Two litter bins stand side by side in a sweeper's drawer and are lifted out by hand. This part forms the front, bottom and back of one bin; two flat side plates close it.

Datum: the end of the ramp that feeds the bin, and the drawer's upper floor; distances aft, heights up.
- The ramp ends at height 54; litter slides in over the bin's front.
- Upper floor: from 0 to 262 mm at height 0.
- Lower floor: from 286 mm at height −150, rising 8° to the rear.
- Room ends at height 147 and, where the bin lifts out past a fixed lid, at 546 mm aft. A bin may be 306 mm wide, between the drawer's middle guide and the screw heads on its side wall.
- Hold at least 17 L below height 54, and 20 kg.
- The bin lifts straight up, and a full one should weigh little more than its litter.
- Wet, salty, gritty litter.
- 400 a year.

To reach 17 L the bin must use the deep rear of the drawer, so its floor follows the drawer's step. One strip of sheet, 301 mm wide, makes five faces with four bends: front lip, upper shelf, steep drop, sloping bottom and back wall. Up to the lip it holds about 19 L.

The drop stands about 4 mm clear of the drawer's own step, and no face hooks under another, so the bin lifts straight out. The front ends at height 54, level with the ramp. The back rises to 143 mm to stop litter thrown in from the front.

Low mass and wet salt speak for bare aluminium 5052, laser cut and folded. At 1.52 mm it is strong enough when lifted. With 150 N on the lower bottom, a span of 301 mm between the sides sees 150 × 301 / 8 / 98 = 58 MPa. With the side plates the bin is 304 mm wide, inside the 306 mm allowed.

CAD program (OpenSCAD, mm):

```openscad
// Bin floor. y runs aft from the sweeper's front and z up from the ground: the ramp ends at y = 1001.5, and the drawer's upper floor lies at z = 241.9.

$fn = 96;

THIN = 1.52;
SKIN = 1.9;
BEND_R = 1.6;  // inside
LENGTH = 1600;
HOPPER_FLOOR = 240;
SUMP_Y = [1262, 1285];  // the drawer's step; its lower floor rises to the rear, so that the sweeper can drive onto a slope without scraping
SUMP_Z = [90, 134];
BIN_Y = [1003, 1546];
BIN_LIP = 296;
BIN_TOP = 385;
BIN_W = 304;

HATCH_Y = LENGTH - SKIN;
SUMP_SLOPE = (SUMP_Z[1] - SUMP_Z[0]) / (HATCH_Y - SUMP_Y[1]);
OVER = 50;  // height of the uncut walls above the bin's top
eps = 1;

// Height of the lower floor's upper skin
function sump_z(y) = SUMP_Z[0] + (y - SUMP_Y[1]) * SUMP_SLOPE + SKIN * sqrt(1 + pow(SUMP_SLOPE, 2));

// Everything within the sheet's outer face, with its bends rounded
module envelope() {
    outer_r = BEND_R + THIN;
    offset(r = -BEND_R) offset(delta = BEND_R)
        offset(r = outer_r) offset(delta = -outer_r)
            polygon([
                [BIN_Y[0], BIN_TOP + OVER],
                [BIN_Y[0], HOPPER_FLOOR + SKIN],
                [SUMP_Y[0] + 6, HOPPER_FLOOR + SKIN],
                [SUMP_Y[1] + 6, sump_z(SUMP_Y[1] + 6)],
                [BIN_Y[1], sump_z(BIN_Y[1])],
                [BIN_Y[1], BIN_TOP + OVER]
            ]);
}

module profile() {
    difference() {
        envelope();
        offset(delta = -THIN) envelope();
        // front lip
        translate([BIN_Y[0] - eps, BIN_LIP])
            square([SUMP_Y[0] - BIN_Y[0], BIN_TOP + OVER + eps - BIN_LIP]);
        // rear wall's top
        translate([BIN_Y[0] - eps, BIN_TOP])
            square([BIN_Y[1] - BIN_Y[0] + 2 * eps, OVER + eps]);
    }
}

rotate([90, 0, 90])
    linear_extrude(height = BIN_W - 2 * THIN, center = true)
        profile();
```
